The far part of a cat's fur tail needs a soft body that keeps its shape on a bendable core. Heights are from the floor, the rest from the swing axis, in mm.

The fur tube's middle lies at height 30. It runs through these points (behind, right), with half widths in brackets: 25/104 (28), -9/128 (27), -51/126 (24), -102/129 (26), and ends in a round of 18. Below its middle there are about 22 mm; above it there are 23 at the first of these points, 26 at the next two and 30 at the last. Nearer the root than 84 to the right, the tube is a loose sleeve that must stay free to fold.

The core runs through 38/80, 21/110, -11/126 and -51/126. It is a blade on edge, at most 4 thick and 13.4 high, with its lower edge at height 29.6. It ends at -97/129 in a disc 8 across and 7 high. The core is already mounted in the cat when this part is fitted, before the fur goes on. Glue holds the part on the core.

People squeeze and stroke the tail. Keep it light. 30,000 a year.

Because the core is curled and already in place, nothing can be threaded on from the end. The filling therefore has a slot from its root end to the core's tip, open at the top, and is pushed up on to the blade from below. The last 14 mm or so, beyond the core, are solid.

The slot is 4 mm wide at its floor, where the blade's lower edge rests, and opens by 2 degrees a side to guide the blade in. At the end, a pocket 9 mm across takes the core's disc.

Soft foam, moulded in the tail's curl, is light and gives every tail the same shape. The sections are up to 48 mm wide, and at least 1 mm a side narrower than the fur tube. Their lower half is half an ellipse, 21.7 mm high; their upper half follows the tube. They shrink to a blunt end inside the tube's round.

Near the end the tube rises 30 mm above its middle. An upper half of only 21.7 mm would leave about 7 mm of slack there under the 1 mm cloth, so it grows from about 22 mm high at the start to 29 near the end. The slot and the pocket for the core's disc are cut to 33.6 mm above the middle, so that both stay open at the top.

The filling begins about 84 mm to the right of the axis. From there to the root the sleeve stays empty, so it can fold as the tail swings. The widest line lies at one height all along, and the mould parts there.

The model, in FreeCAD:

```python
"""Tail filling.

x runs forward and y to the left from the axis on which the cat's head turns, so the tail's swing axis stands at x = -243, y = 0. z is the height from the floor.
"""

import math
import FreeCAD as App
import Part
from FreeCAD import Vector

SWING = 30
TAIL_X = -243  # tail axis
TAIL = App.Placement(Vector(TAIL_X, 0, 0), App.Rotation(Vector(0, 0, 1), 180 + SWING))
CLOTH = 1  # thickness of the fur cloth
TAIL_Z = 30
TAIL_ROWS = ([(-224, 14, TAIL_Z, 28, 32), (-257, 1, TAIL_Z, 36, 34), (-272, -54, TAIL_Z, 24, 24), (-268, -104, TAIL_Z, 28, 23), (-234, -128, TAIL_Z, 27, 26), (-192, -126, TAIL_Z, 24, 26), (-141, -129, TAIL_Z, 26, 30)], 18)
TAIL_FILLING, TAIL_STUFFED = (24, 21.7), 0.44  # greatest half width, and height below the middle; the root, up to this share of the length, is left empty
WALL = 2
TAIL_HUB_D = 26
CORE_Z = 29.6
CORE_T = (4, 3.2)
CORE_BALL = 8
SLOT_H = 34  # slot and pocket run out past the top of the foam
CORE_PATH = [(-276, -19), (-286, -44), (-281, -80), (-264, -110), (-232, -126), (-192, -126), (-146, -129)]  # a nylon blade on edge, in the tail's curl


def ease(t):
    t = min(max(t, 0), 1)
    return t * t * (3 - 2 * t)


def steps(a, b, count):
    return [a + (b - a) * k / count for k in range(count + 1)]


def chords(points):
    """The distance to each point, straight from point to point."""
    sums = [0.0]
    for p, q in zip(points, points[1:]):
        sums.append(sums[-1] + p.distanceToPoint(q))
    return sums


def girth(table, marks, t):
    """A limb's half width and height, at a share of its length."""
    k = min(sum(mark <= t for mark in marks), len(marks) - 1)
    f = ease((t - marks[k - 1]) / (marks[k] - marks[k - 1]))
    return [table[k - 1][i] * (1 - f) + table[k][i] * f for i in (3, 4)]


def core_line():
    """The middle of the blade's lower edge."""
    points = [TAIL.multVec(Vector(TAIL_HUB_D / 2 - WALL, 0, CORE_Z))] + [Vector(x, y, CORE_Z) for x, y in CORE_PATH]
    knots = chords(points)
    first, last = TAIL.Rotation.multVec(Vector(1, 0, 0)), Vector(1, 0, 0)  # unit tangents at the ends
    poles = [points[0], points[0] + first * (knots[1] / 3)] + points[1:-1] + [points[-1] - last * ((knots[-1] - knots[-2]) / 3), points[-1]]
    mults = [4] + [1] * (len(points) - 2) + [4]
    line = Part.BSplineCurve()
    for _ in range(200):  # move the inner poles until the curve runs through the points
        line.buildFromPolesMultsKnots(poles, mults, knots, False, 3)
        for k in range(1, len(points) - 1):
            poles[k + 1] = poles[k + 1] + points[k] - line.value(knots[k])
    return line.toShape()


def core_slot():
    """Open at the top, so that the filling is pushed on to the core from below."""
    line = core_line()
    start = line.valueAt(line.FirstParameter)
    side = line.tangentAt(line.FirstParameter).cross(Vector(0, 0, -1))
    high = CORE_T[0] / 2  # half width at the top, the slot's widest
    low = high - SLOT_H * math.tan(math.radians(2))
    corners = [start + side * x + Vector(0, 0, z) for x, z in [(-low, 0), (low, 0), (high, SLOT_H), (-high, SLOT_H), (-low, 0)]]
    return Part.Wire([line]).makePipeShell([Part.makePolygon(corners)], True, False)


table, end = TAIL_ROWS
points = [Vector(*row[:3]) for row in table]
params = chords(points)
spine = Part.BSplineCurve()
spine.interpolate(Points=points, Parameters=params)
length = spine.length()
marks = [0.0] + [spine.length(0.0, u) / length for u in params[1:]]
spine_edge = spine.toShape()
turns = steps(-math.pi / 2, 1.5 * math.pi, 24)  # round a section, from its lowest point
up = Vector(0, 0, 1)
sections = []
for t, a in [(t, 0) for t in steps(TAIL_STUFFED, 1, 7)] + [(1, 0.6), (1, 1.1)]:
    u = params[-1] if t >= 1 else spine.parameterAtDistance(t * length, 0.0)
    way = spine_edge.tangentAt(u)
    side = up.cross(way)
    middle = spine.value(u) + way * ((end - 3 * CLOTH) * math.sin(a))
    wide, high = (size - CLOTH for size in girth(table, marks, t))  # the upper half follows the tube
    outline = [(min(wide, TAIL_FILLING[0]) * math.cos(b), (high if math.sin(b) > 0 else TAIL_FILLING[1]) * math.sin(b)) for b in turns[:-1]]
    curve = Part.BSplineCurve()
    curve.interpolate(Points=[middle + side * (x * math.cos(a)) + up * (y * math.cos(a)) for x, y in outline], PeriodicFlag=True, Parameters=turns)
    sections.append(Part.Wire([curve.toShape()]))
filling = Part.makeLoft(sections, True, False, False, 8)
filling = filling.cut(core_slot())
pocket = Part.makeCone((CORE_BALL + 1) / 2, (CORE_BALL + 2) / 2, SLOT_H + 1, Vector(*CORE_PATH[-1], CORE_Z - 1))
filling = filling.cut(pocket)

result = filling
Part.show(result)
```
